In the rear of a servo motor, at around 100 °C, something must hold an optical detector's board and a main board true to the shaft. Heights are from the floor of a round recess in the aluminium bracket, 48 mm across and 3.5 deep, with M2.5 threads at (±20, 0).

A bearing retainer 32 mm square covers the middle up to 1.45 mm, and its 5 mm screw heads at (±12.5, ±12.5) reach 3.55. The detector board, 1 mm thick, lies at height 6. It has 1.6 mm locating holes at (±10.8, -12.6), 2.2 mm tapping screws at (±10, -17), and solder joints under a header at (0, -19.85). A 13 mm hub turns in the centre; its 20 mm flange, from 6.95 to 8.15, carries a 33 mm glass disc from 8.15 to 9.15. The main board, 47 mm across, lies at 15.8 on tapping screws 19.6 mm from the axis, at 30° above and below the x axis on both sides. 100,000 a year.

The disc's tracks have to stay over the detector at 100 °C, so stiffness and low creep decide the material: PPS with 40% glass, injection moulded and parted at the skirt's foot.

The base is a shallow cup, upside down. Its 1.8 mm deck has its top at 6 mm and clears the retainer's screw heads by 0.65 mm. The skirt is 47.6 mm across, and six crush ribs reach 48.1, so they deform in the 48 mm recess and centre the base without play. Two M2.5 screws sit in wells that go down to a 1.8 mm floor. The wells' walls, 0.8 mm before draft, pass the retainer's edge by 0.48 mm, because the retainer can shift 0.2 mm in its 2.9 mm screw holes; walls of 1.1 mm would leave only 0.18 mm, and the base could land on it.

Two dowels of 1.54 mm place the detector board within 0.06 mm. Bosses for its screws hang below the deck and stop 0.3 mm above the retainer. They come within 0.23 mm of the skirt, a gap too thin for the steel of a mould, so a web 3.2 mm wide fills it over each boss's full height, and the steel beside it is at least 0.8 mm thick. Four posts, 4.8 mm thick and 9.8 high, carry the main board and pass the disc's edge by 0.7 mm. The hub runs in a 17 mm hole, and a slot in the deck clears the header's solder joints.

The part in build123d (millimetres):

```python
"""Encoder base."""

from math import cos, radians, sin
from build123d import *

MOULD_DRAFT = 0.7
METRIC = {2.5: (0.45, 2.05, 2.9), 3: (0.5, 2.5, 3.4), 5: (0.8, 4.2, 5.5)}
TAPPING_PILOT = 1.8
RECESS_D = 48
NIP = 0.25  # the bearing stands so far above the floor, and the retainer is drawn down over it
RETAINER_T = 1.2
BASE_D, BASE_WALL, DECK_H, DECK_T, DECK_HOLE = 47.6, 1.6, 6, 1.8, 17
CRUSH_RIBS, CRUSH_RIB_R, CRUSH_RIB_H, CRUSH_TIGHT = 6, 0.6, 2.6, 0.1
BASE_SCREW_AT, WELL_D, WELL_WALL = 20, 5.4, 0.8  # a thicker wall could land on the retainer
POST_AT, POST_ANGLES, POST_D, POST_H, POST_PILOT_L = 19.6, (30, 150, 210, 330), 4.8, 9.8, 7
DETECTOR_BOARD_T = 1
DETECTOR_SCREWS = ((10, -17), (-10, -17))
BOSS_WEB_W, BOSS_WEB_L = 3.2, 3.3  # from the middle of a detector screw's boss into the skirt
DETECTOR_DOWELS, DOWEL_HOLE, DOWEL_PLAY = ((10.8, -12.6), (-10.8, -12.6)), 1.6, 0.06
HEADER_AT = 19.85
LOW = (Align.CENTER, Align.CENTER, Align.MIN)
HIGH = (Align.CENTER, Align.CENTER, Align.MAX)


def polar(r, angle):
    return r * cos(radians(angle)), r * sin(radians(angle))


BASE_SCREWS = [(BASE_SCREW_AT, 0), (-BASE_SCREW_AT, 0)]
POSTS = [polar(POST_AT, a) for a in POST_ANGLES]

under = DECK_H - DECK_T
with BuildPart() as base:
    with BuildSketch():
        Circle(BASE_D / 2)
    extrude(amount=DECK_H, taper=MOULD_DRAFT)
    with PolarLocations((RECESS_D + CRUSH_TIGHT) / 2 - CRUSH_RIB_R, CRUSH_RIBS):  # crush ribs centre it in the bracket without play
        Cylinder(CRUSH_RIB_R, CRUSH_RIB_H, align=LOW)
    with BuildSketch():
        Circle(BASE_D / 2 - BASE_WALL)
        with Locations(*BASE_SCREWS):
            Circle(WELL_D / 2 + WELL_WALL, mode=Mode.SUBTRACT)
    extrude(amount=under, taper=MOULD_DRAFT, mode=Mode.SUBTRACT)
    with BuildSketch(Plane.XY.offset(under)):
        with Locations(*DETECTOR_SCREWS):
            Circle(POST_D / 2 - 0.2)
    extrude(amount=NIP + RETAINER_T + 0.3 - under, taper=MOULD_DRAFT)
    with BuildSketch(Plane.XY.offset(under)):  # webs fill the gaps between these bosses and the skirt, too thin for the mould's steel
        with Locations(*[Plane((x, y, 0), x_dir=(x, y, 0), z_dir=(0, 0, 1)).location for x, y in DETECTOR_SCREWS]):
            Rectangle(BOSS_WEB_L, BOSS_WEB_W, align=(Align.MIN, Align.CENTER))
    extrude(amount=NIP + RETAINER_T + 0.3 - under, taper=MOULD_DRAFT)
    with BuildSketch(Plane.XY.offset(DECK_H)):
        with Locations(*POSTS):
            Circle(POST_D / 2)
    extrude(amount=POST_H, taper=MOULD_DRAFT)
    with Locations(*[(x, y, DECK_H) for x, y in DETECTOR_DOWELS]):  # they put the detector under the tracks
        Cylinder((DOWEL_HOLE - DOWEL_PLAY) / 2, DETECTOR_BOARD_T + 0.3, align=LOW)
    chamfer([e for e in base.edges().filter_by(GeomType.CIRCLE) if abs(e.center().Z - DECK_H - DETECTOR_BOARD_T - 0.3) < 0.01], 0.3)
    with BuildSketch(Plane.XY.offset(DECK_H)):
        with Locations(*BASE_SCREWS):
            Circle(WELL_D / 2)
    extrude(amount=-under, taper=MOULD_DRAFT, mode=Mode.SUBTRACT)
    Hole(DECK_HOLE / 2)
    with Locations(*BASE_SCREWS):
        Hole(METRIC[2.5][2] / 2)
    with Locations(*[(x, y, DECK_H + POST_H) for x, y in POSTS]):
        Hole(TAPPING_PILOT / 2, POST_PILOT_L)
    with Locations(*DETECTOR_SCREWS):
        Hole(TAPPING_PILOT / 2)
    with Locations((0, -HEADER_AT, DECK_H)):  # room for the header's solder joints
        Box(6, 3.2, DECK_T, align=HIGH, mode=Mode.SUBTRACT)

result = base.part
```
